This part stays on a robot arm and receives a removable spigot that carries a tool. Distances run from the spigot's front face toward the arm; 20 are needed a year.

- Arm face at 44 mm: four M5 threads on a 31.5 mm circle, 20 H7 recess, and a 5 mm pin on that circle, at the top, midway between two threads. Cap screws M5 × 12, heads 8.5 × 5 mm.
- Spigot: 47 mm across up to 12.5 mm, then 41.85 mm up to 33.5 mm. It must stop at a fixed depth.
- From below, at 18.2 mm, an M6 × 12 cap screw presses on the spigot at 17.2 mm radius. Its neck is unthreaded for up to 3 mm.
- From above, at 27.8 mm, an M6 × 12 dog point screw reaches 18.1 mm radius.
- Load: 100 N downward, 54.5 mm ahead of the spigot's front face.
- Mass below 160 g; handled daily indoors.

The load puts 100 × 98.5 = 9,850 N mm on the arm's face, which is little for four M5 screws. Mass decides the material: the sleeve holds 49 cm³, so 132 g in 6061-T6 against 385 g in steel. It is round, so it is turned, then drilled and tapped. Hard anodising protects the bore from wear.

The bore is 42 mm, with a 47.4 mm mouth whose shoulder at 12.5 mm stops the spigot. A 5 mm floor carries the arm screws. Their heads end at 34 mm, 0.5 mm clear of the spigot.

An outside of 57 mm leaves 7.5 mm of wall for the M6 threads. The lower one starts with a relief of 6.6 × 2.5 mm for the screw's plain neck, which leaves 5 mm of thread.

The rear pilot is turned to 19.96 mm, so that the coating brings it up to a close fit in the recess. The pin enters a slot 5.03 mm wide and 6 mm long radially; a round hole would fight the pilot.

The part in FreeCAD (millimetres):

```python
"""Wrist sleeve."""

import math
import FreeCAD as App
import Part
from FreeCAD import Vector

NOSE_D, NOSE_T = 47, 4.6
SLEEVE_D, SHOULDER_D, SHOULDER_T, EDGE = 57, 51, 2.4, 0.5
SIDE_D = 6
CLAMP_X = 18.2
SET_X = 27.8
HEAD_END = 12.5
HEAD_PLAY = 0.4
RELIEF_D, RELIEF_L = 6.6, 2.5  # room for the clamp screw's unthreaded neck, 3 pitches at most
SHANK_D = 42
BORE_END, SLEEVE_END = 39, 44
ARM_CIRCLE = 31.5
ARM_HOLE = 5.5
ARM_PILOT_D = 20
ARM_PILOT_L = 3
ARM_DOWEL_D = 5
ARM_PILOT_PLAY = 0.04  # the hard coat adds 0.025 and leaves 20 g6 for the arm's 20 H7
ARM_SLOT_W, ARM_SLOT_L = ARM_DOWEL_D + 0.03, ARM_DOWEL_D + 1  # a radial slot, so that dowel and pilot don't fight

X, Z = Vector(1, 0, 0), Vector(0, 0, 1)


def four_on(circle):
    return [(circle / 2 * math.cos(a), circle / 2 * math.sin(a)) for a in map(math.radians, range(45, 360, 90))]


def sleeve_outline():
    """(x, radius) from the mouth to the end of the arm's pilot."""
    outer, pilot, end = SLEEVE_D / 2, (ARM_PILOT_D - ARM_PILOT_PLAY) / 2, SLEEVE_END + ARM_PILOT_L
    return [(NOSE_T, SHOULDER_D / 2), (NOSE_T + SHOULDER_T, outer), (SLEEVE_END - EDGE, outer), (SLEEVE_END, outer - EDGE), (SLEEVE_END, pilot), (end - EDGE, pilot), (end, pilot - EDGE)]


def sleeve_bore():
    """(x, radius) from the mouth inward."""
    mouth, seat = (NOSE_D + HEAD_PLAY) / 2, SHANK_D / 2
    return [(NOSE_T, mouth + EDGE), (NOSE_T + EDGE, mouth), (HEAD_END, mouth), (HEAD_END, seat + EDGE), (HEAD_END + EDGE, seat), (BORE_END, seat)]


def arm_slot():
    """The dowel's slot, through the sleeve's end wall."""
    r, h, mid = ARM_SLOT_W / 2, (ARM_SLOT_L - ARM_SLOT_W) / 2, ARM_CIRCLE / 2

    def at(y, z):
        return Vector(BORE_END, y, mid + z)

    wire = Part.Wire([
        Part.LineSegment(at(r, -h), at(r, h)).toShape(),
        Part.Arc(at(r, h), at(0, h + r), at(-r, h)).toShape(),
        Part.LineSegment(at(-r, h), at(-r, -h)).toShape(),
        Part.Arc(at(-r, -h), at(0, -h - r), at(r, -h)).toShape(),
    ])
    return Part.Face(wire).extrude(X * (SLEEVE_END - BORE_END))


profile = sleeve_bore() + [(BORE_END, 0), (SLEEVE_END + ARM_PILOT_L, 0)] + sleeve_outline()[::-1]
points = [Vector(x, r, 0) for x, r in profile]
sleeve = Part.Face(Part.makePolygon(points + points[:1])).revolve(Vector(0, 0, 0), X, 360)

cuts = [Part.makeCylinder(ARM_HOLE / 2, SLEEVE_END - BORE_END, Vector(BORE_END, y, z), X) for y, z in four_on(ARM_CIRCLE)]
cuts.append(arm_slot())
# the side holes run from the bore out through the wall
cuts.append(Part.makeCylinder(SIDE_D / 2, SLEEVE_D, Vector(CLAMP_X, 0, 0), -Z))
cuts.append(Part.makeCylinder(RELIEF_D / 2, SLEEVE_D, Vector(CLAMP_X, 0, RELIEF_L - SLEEVE_D / 2), -Z))
cuts.append(Part.makeCylinder(SIDE_D / 2, SLEEVE_D, Vector(SET_X, 0, 0), Z))
for tool in cuts:
    sleeve = sleeve.cut(tool)

result = sleeve.removeSplitter()
Part.show(result)
```
